Something is needed between a quadcopter's battery and the aluminium tray under it, to stop the pack sliding and chafing.

The pack is 33 mm wide, 70 mm long and about 100 g, in thin shrink film, and a strap pulls it down. At 3 g it pushes sideways with 3 N. Taking the pack's centre as the datum, the tray below has two windows 14 mm wide: one from 27.5 mm to 0.5 mm ahead of the centre, the other from 4.5 to 33.5 mm behind it. Two antenna cables, 1.1 mm thick, run the pack's full length between pack and tray, 11 mm each side of the centre line, and must not be squeezed. Packs are swapped many times a day. 300 a year.

Rubber gives the grip and is kind to the pack's film. I cut a plain rectangle with rounded corners, 20 × 60 mm, from 2 mm adhesive-backed sheet; a cut outline needs no mould.

The cables set both main sizes. Their inner edges lie 10.45 mm from the centre line, so a width of 20 mm leaves them just free on either side. The 2 mm thickness holds the pack 0.9 mm above them, with some left when the strap squeezes the rubber.

The width also gives 3 mm of bonded edge along each side of the tray's 14 mm windows, besides the bar between them, so the pad stays on the tray when a pack is lifted off.

The part in CadQuery (millimetres):

```python
"""Battery pad."""

import cadquery as cq

PAD, PAD_T = (20, 60), 2

pad = (
    cq.Workplane("XY")
    .rect(*PAD)
    .extrude(PAD_T)
    .edges("|Z")
    .fillet(3)
)

result = pad
```
